Hang a gearmotor under a conveyor's side plate and let the fitter tension its chain. 100 a year. Datum: the output shaft's axis and the motor's face.

- Motor: 90 mm square, 235 mm long, 4.8 kg, a 34 mm boss round the shaft, four M6 threads on a 104 mm circle whose centre lies 18 mm behind the shaft.
- Above: a flat flange, underside 59 mm over the shaft. Its two M6 nuts are 14 mm in from the face, toward the motor, 47 mm ahead of the shaft and 83 mm behind it.
- The chain runs 18 mm outside the face and rises rearward at 35°. It pulls with up to 922 N and needs about 12 mm of adjustment along the machine.
- A chain guard, open toward the motor, has its edges 4 mm outside the face, from 117 mm ahead to 174 mm behind and 49 mm below the shaft. That side must be closed too.
- Cross tubes of the frame stand 119 mm ahead of the shaft and 176 mm behind it, from 19 mm to 59 mm over it.

An angle folded from 3 mm S235 does both jobs, with a closing strip at each end. The upright takes the motor and covers the chain guard's open side, but for a gap at each end, which the strip shuts; the top flange, 32 mm wide overall, bolts up under the side plate.

The upright runs from 112 mm ahead of the shaft to 170 mm behind it and 48 mm below. It passes 1 mm inside the guard's edges, so it can slide without touching them.

To have room to slide, it stops 5 mm short of the guard's front edge and 4 mm short of the rear one, and up to 11 and 10 mm when it slides; beside the cross tubes the gap grows to 13 mm. Through the bare gap a finger could reach the chain. So each end of the upright gets a closing strip of 1.5 mm sheet, 40 mm wide, on the motor's side, from 48 mm below the shaft to 53 mm over it. Two M4 x 8 screws hold each strip. Their threads are in the upright, 95 mm ahead of the shaft and 152 mm behind it, 30 mm below and 30 mm over it.

The strip's two slots, 4.5 mm wide and centred 24 mm from its outer edge, have 14 mm of travel: 12 for the chain and 2 for what the welded frame strays. The fitter loosens the strips before he moves the motor, and pushes them up to the cross tubes once the chain is tight. That leaves 4 mm between strip and guard, and 6 mm between the strip's top and the side plate, too narrow for a finger to reach the chain. The strips are pieces of their own; the model is the bracket alone.

A 36 mm hole clears the boss, and four 6.6 mm holes take the motor's screws. In the flange, two slots along the machine give the chain 12 mm of adjustment.

The flange bears on the side plate from where the fold ends, 3 mm inside the motor's face. The chain's upward pull, 922 x sin 35° = 529 N, acts 21 mm outside that line: 11.1 N m. The motor's 47 N, at most 115 mm inside it, adds 5.4. The two bolts sit 11 mm from the line and don't load the whole flange: spread at 45° from 12 mm washers, each draws on 34 mm of it. The stress is then about 16 500 x 6 / (68 x 3²) = 162 MPa, under the 235 MPa at which S235 yields.

The model, in OpenSCAD:

```openscad
// Motor bracket. Its slots tension the chain, and it is the chain case's inner wall. Origin: the motor's face, on its shaft.

$fn = 96;
eps = 0.01;

PLATE = 3;
CLEAR_M6 = 6.6;  // ISO 273 clearance hole
RAIL_IN = 405;
BASE_TUBE = 40;  // welded frame
BASE_Z = 95;
BASE_TOP = BASE_Z + BASE_TUBE;
MOTOR_X = 432;
MOTOR_Z = 76;
MOTOR_BOLTS = 104;
MOTOR_OFFSET = 18;
BRACKET_Y = [-112, 170];
BRACKET_BOLT_X = 418;
BRACKET_BOLT_Y = [MOTOR_OFFSET - 65, MOTOR_OFFSET + 65];

function both(value) = [-value, value];

function arc(centre, r, from, to, steps = 24) =
    [for (i = [0:steps]) let (a = from + (to - from) * i / steps) centre + r * [cos(a), sin(a)]];

MOTOR_PITCH = MOTOR_BOLTS / sqrt(2);
MOTOR_HOLES = [for (x = both(MOTOR_PITCH / 2), y = both(MOTOR_PITCH / 2)) [MOTOR_OFFSET + x, y]];  // from the output shaft
STRIP_HOLES = [for (y = [-95, 152], z = both(30)) [y, z]];  // tapped M4, for the closing strips
STRIP_TAP = 3.3;

front = BRACKET_Y[0];
rear = BRACKET_Y[1];
top = BASE_TOP - MOTOR_Z;
reach = MOTOR_X - RAIL_IN + 2;

// Section of the folded sheet, in (x, z).
module bent() {
    bend = [PLATE, top - 2 * PLATE];
    polygon(concat(
        [[-PLATE, -48]],
        arc(bend, 2 * PLATE, 180, 90),
        [[reach, top], [reach, top - PLATE]],
        arc(bend, PLATE, 90, 180),
        [[0, -48]]
    ));
}

// Holes through the upright wall, at (y, z) spots.
module holes(spots, d) {
    rotate([90, 0, 90])
        for (spot = spots)
            translate(spot)
                cylinder(h = 2 * (PLATE + eps), d = d, center = true);
}

module slot(length, d, h) {
    hull()
        for (y = both(length / 2))
            translate([0, y, 0])
                cylinder(h = h, d = d);
}

difference() {
    translate([0, rear, 0])
        rotate([90, 0, 0])
            linear_extrude(height = rear - front)
                bent();
    holes([[0, 0]], 36);
    holes(MOTOR_HOLES, CLEAR_M6);
    holes(STRIP_HOLES, STRIP_TAP);
    for (y = BRACKET_BOLT_Y)
        translate([MOTOR_X - BRACKET_BOLT_X, y, top - PLATE - eps])
            slot(12, CLEAR_M6, PLATE + 2 * eps);
}
```
